Background: the little finger of a prosthetic hand has a metal inner segment and, beyond its middle joint, this outer one. Datum: the middle joint's axis; x along the finger, z to its back.

Requirements:
- It turns about 100° on a 3 mm pin between two metal ears, 11.6 mm apart and of 4.4 mm radius.
- A 2.5 mm thick link bends it through a 3 mm pin, 10 mm long, at x 5.7, z -3.7. In a grip its pull passes at least 5.7 mm from the joint's axis.
- A coil spring, 7.4 mm across and 7.3 mm long, sits round the joint's axis. Its 9 mm leg pushes on this part, 20° below x.
- A bonded rubber pad forms the gripping side of the tip. The tip's centre line starts at x 19, z -5.9 and points 42° down. The pad's flat back lies 1.5 mm below that line, from 7 mm onward.
- Up to 35 N on the pad.
- Light, and safe against skin and cloth. 100 a year.

The joint end needs a nest for the spring, a slot for the link and two cross holes, inside a curved finger. A mould for that would need several slides, and 100 a year do not pay for it. Printed PA12 gives the shape directly and is light.

A tongue 11.2 mm wide fits between the ears with 0.2 mm each side. The nest is 7.6 mm wide and open to the rear, so the spring drops in from behind and 1.8 mm cheeks remain for the pivot. The link runs in a 3 mm slot. Round the joint the body is cut back to 5.3 mm radius, 0.9 mm clear of the ears.

At the pad, 35 N acts about 32 mm from the joint. Over the link's 5.7 mm lever that is some 200 N, or 200 / (3 x 7) = 10 MPa in the pin's hole, low for PA12. The pivot's two cheeks carry at most the same 200 N, or 200 / (3 x 3.6) = 19 MPa, still under half of PA12's strength of some 45 MPa. Small sintered holes come out tight and uneven, so both are reamed after printing: the link pin's, drawn at 2.96 mm, to 2.98 mm, which grips its pin; the pivot's, drawn at 3.1 mm, to 3.15 mm, which runs free. A low spine runs along the back.

Square edges would scratch skin and catch cloth. The outer edges of the cuts round the joint and those of the tongue, which lie bare on the gripping side, are therefore rounded to 0.5 mm. The corners of the cut are rounded as well, so that this radius runs on without a break. The raised lip on the back is a smooth swelling with a crest of some 0.9 mm radius, and the spine rises out of the back in the same way. The mouths of the slot and the nest are drawn square, and are scraped to 0.5 mm when the holes are reamed.

The part in CadQuery (millimetres):

```python
"""Short outer segment."""

import math
import cadquery as cq

LINK_SLOT = 2.8
FINGER_W = 16
EAR_TIP_R = 4.4
HEEL_R = 6.8
HEEL_ANGLE = -33
HEEL_BOSS = 3.4
NYLON_PIN, NYLON_PIVOT = (2.96, 2.98), (3.1, 3.15)  # holes in the outer segments: as sintered, and as reamed
TONGUE_W, TONGUE_R = 11.2, 4.2
EDGE_ROUND, CUT_ROUND = 0.5, 2  # radius of the outer edges, and of the cut's corners, so that the edges run on smoothly
TIP_BEND, PAD_AT, SPINE_W, SPINE_H, LIP_X = 25, (7, -1.5), 6, 0.7, (0.7, 5.9)
TIP_ROWS = [(-6, -6.6, 6.6, -6, 6.4, 2.6, 0), (2, -6.8, 6.8, -6.2, 6.4, 2.6, 0), (9, -6.2, 6.2, -5.9, 4.8, 2.4, 0), (23, -4.7, 4.7, -4.4, 3.2, 2.2, 0)]
COIL_R = 3.35
COIL_WIRE = 0.7
COIL_LEG = 9
COIL_POCKET = 7.6
COIL_DIP = 20


def section(x, y0, y1, z0, z1, n, mid):
    """The outline across X at x: y0 to y1 wide at height mid, z0 to z1 high. n: 2 an ellipse, 3 full, 6 nearly square."""
    y, half, edges = (y0 + y1) / 2, (y1 - y0) / 2, []
    turns = [k * math.pi / 400 for k in range(401)]
    rise = [abs(math.sin(t)) ** (2 / n) if 0 < k < 400 else 0 for k, t in enumerate(turns)]
    for high in (z1 - mid, z0 - mid):
        fine = [cq.Vector(x, y + half * math.copysign(abs(math.cos(t)) ** (2 / n), math.cos(t)), mid + high * r) for t, r in zip(turns, rise)]
        run = [0]
        for a, b in zip(fine, fine[1:]):
            run.append(run[-1] + (b - a).Length)
        points = [fine[0]]
        for k in range(1, 12):
            s = run[-1] * k / 12
            i = sum(r <= s for r in run) - 1
            points.append(fine[i] + (fine[i + 1] - fine[i]) * ((s - run[i]) / (run[i + 1] - run[i])))
        points.append(fine[-1])
        way = math.copysign(run[-1] / 12, high)
        edges.append(cq.Edge.makeSpline(points, [cq.Vector(0, 0, way), cq.Vector(0, 0, -way)], parameters=list(range(13)), scale=False))
    return cq.Wire.assembleEdges(edges)


def rounded(s, depth):
    """Rows that close the end s over depth with a dome."""
    x, y0, y1, z0, z1, n, mid = s
    y, out = (y0 + y1) / 2, []
    for f in (0.12, 0.2, 0.3, 0.4, 0.5, 0.6, 0.7, 0.8, 0.87, 0.93, 0.97, 0.99, 1):
        out.append((x + depth * (1 - math.sqrt(1 - f * f)), y + (y0 - y) * f, y + (y1 - y) * f, mid + (z0 - mid) * f, mid + (z1 - mid) * f, n, mid))
    return out


def even(rows):
    """Rows at even steps, on curves that pass through the given ones and never overshoot them: a loft through uneven sections bulges."""
    steps = [math.hypot(b[0] - a[0], max(abs(v - u) for u, v in zip(a[1:5], b[1:5]))) for a, b in zip(rows, rows[1:])]
    rates = [[(v - u) / h for u, v in zip(a, b)] for a, b, h in zip(rows, rows[1:], steps)]
    slopes = [rates[0], *([2 * p * q / (p + q) if p * q > 0 else 0 for p, q in zip(a, b)] for a, b in zip(rates, rates[1:])), rates[-1]]
    out, count = [], min(max(round(sum(steps) / 15), 20), 40)
    for i in range(count):
        s, k = i * sum(steps) / (count - 1), 0
        while k < len(steps) - 1 and s > steps[k]:
            s, k = s - steps[k], k + 1
        t, h = s / steps[k], steps[k]
        out.append([(1 + 2 * t) * (1 - t) ** 2 * a + t * (1 - t) ** 2 * h * p + t * t * (3 - 2 * t) * b + t * t * (t - 1) * h * q for a, b, p, q in zip(rows[k], rows[k + 1], slopes[k], slopes[k + 1])])
    return out


def body(rows, start=None, end=None):
    """A smooth solid along X through rows (x, y0, y1, z0, z1, n, mid).
    start, end: the depth of a dome that closes that end inside the first or last x; the next row lies further in than depth. None cuts it square."""
    if start:
        rows = rounded(rows[0], start) + rows[1:]
    if end:
        rows = rows[:-1] + rounded(rows[-1], -end)[::-1]
    return cq.Workplane(obj=cq.Solid.makeLoft([section(*r) for r in even(rows)]))


def across(width):
    """The XZ plane at the side of a part of that width; extrusions run from there to the other side."""
    return cq.Workplane("XZ", origin=(0, width / 2, 0))


def polar(r, angle):
    return r * math.cos(math.radians(angle)), r * math.sin(math.radians(angle))


def belt(plane, circles):
    """The outline round circles (centre, radius), taken anticlockwise."""
    outs = [math.degrees(math.atan2(b[1] - a[1], b[0] - a[0]) - math.acos((ra - rb) / math.dist(a, b)))
            for (a, ra), (b, rb) in zip(circles, circles[1:] + circles[:1])]
    for i, ((x, y), r) in enumerate(circles):
        turn = (outs[i] - outs[i - 1]) % 360
        spots = [polar(r, outs[i - 1] + turn * k / 2) for k in range(3)]
        first, middle, last = [(x + u, y + v) for u, v in spots]
        plane = plane.lineTo(*first) if i else plane.moveTo(*first)
        plane = plane.threePointArc(middle, last)
    return plane.close()


HEEL = polar(HEEL_R, HEEL_ANGLE)

length, droop = 19, 17  # length to the fixed bend, droop
sink = lambda x: (x - 8) * math.tan(math.radians(droop))
rows = [(0, -6, 6, -7.6, 4, 3, -2), (8, -7, 7, -8.4, 4.6, 2.8, -2), (length - 4, -7.2, 7.2, -8.4 - sink(length - 4), 4.2 - sink(length - 4), 2.6, -2.3 - sink(length - 4)),
        (length + 2, -6, 6, -7.6 - sink(length + 2), 2.4 - sink(length + 2), 2.6, -2.7 - sink(length + 2))]

# it lies bare on the gripping side
tongue = (
    belt(across(TONGUE_W), [((0, 0), TONGUE_R), (HEEL, HEEL_BOSS), ((17, -4 - sink(17)), 3), ((9, 0), 3.4)])
    .extrude(TONGUE_W)
    .faces("|Y").edges().fillet(EDGE_ROUND)
)

spine = body([(x, -SPINE_W / 2, SPINE_W / 2, mid, top + SPINE_H, 6, mid + 2) for x, (_, _, _, _, top, _, mid) in zip((5, length - 4), rows[1:3])]
             + [(length + 1, -2, 2, rows[3][6], rows[3][4], 6, rows[3][6] + 2)], start=3)

# the first segment's ears and walls pass here
cut = (
    across(2 * FINGER_W)
    .polyline([(-8, 7), (EAR_TIP_R + 0.6, 7), (EAR_TIP_R + 0.6, 1), (11, -3), (17, -9), (17, -14), (-8, -14)])
    .close()
    .extrude(2 * FINGER_W)
    .edges(cq.selectors.BoxSelector((4, -1, -10), (18, 1, 2)))
    .fillet(CUT_ROUND)
)
segment = body(rows).union(spine).cut(cut)

# all flat and round faces but the far end, which the tip covers
segment = (
    segment.faces()
    .filter(lambda f: f.geomType() != "BSPLINE" and f.Center().x < length)
    .edges()
    .filter(lambda e: e.geomType() == "BSPLINE")
    .fillet(EDGE_ROUND)
)

tip_at = cq.Location(cq.Vector(length, 0, -2.5 - sink(length)), cq.Vector(0, 1, 0), TIP_BEND + droop)
pad_room = cq.Workplane("XY").box(30 - PAD_AT[0], 20, PAD_AT[1] + 10, centered=(False, True, False)).translate((PAD_AT[0], 0, -10))
fingertip = body(TIP_ROWS, start=5, end=6).cut(pad_room)
lip = body([(x, -6.3, 6.3, -4, TIP_ROWS[1][4] + SPINE_H, 2.6, 0) for x in LIP_X], start=2.5, end=2.5)  # lip at the fixed bend, round all over
segment = segment.union(tongue).union(fingertip.val().moved(tip_at)).union(lip.val().moved(tip_at))

roof, end = COIL_R + COIL_WIRE / 2, HEEL[0] + HEEL_BOSS + 2
# slot for the cross link; its mouth and the nest's are scraped round after printing
slot = (
    across(LINK_SLOT + 0.2)
    .polyline([(-6, 2), (-6, -12), (end, -12), (end, -1), (3, 2)])
    .close()
    .extrude(LINK_SLOT + 0.2)
)
# nest of the spring, which goes in from behind
nest = (
    across(COIL_POCKET)
    .polyline([(-8, 8), (-8, -12), (0.3, -12), (0.3, roof - 1.5), (COIL_LEG + 1, roof - 1.5), (COIL_LEG + 1, roof), (2.5, roof), (2.5, 8)])
    .close()
    .extrude(COIL_POCKET)
    .rotate((0, 0, 0), (0, 1, 0), COIL_DIP)
    .union(across(COIL_POCKET).circle(roof + 0.3).extrude(COIL_POCKET))
)
pivot = across(18).circle(NYLON_PIVOT[0] / 2).extrude(18)
pin = across(18).moveTo(*HEEL).circle(NYLON_PIN[0] / 2).extrude(18)

result = segment.cut(slot).cut(nest).cut(pivot).cut(pin)
```
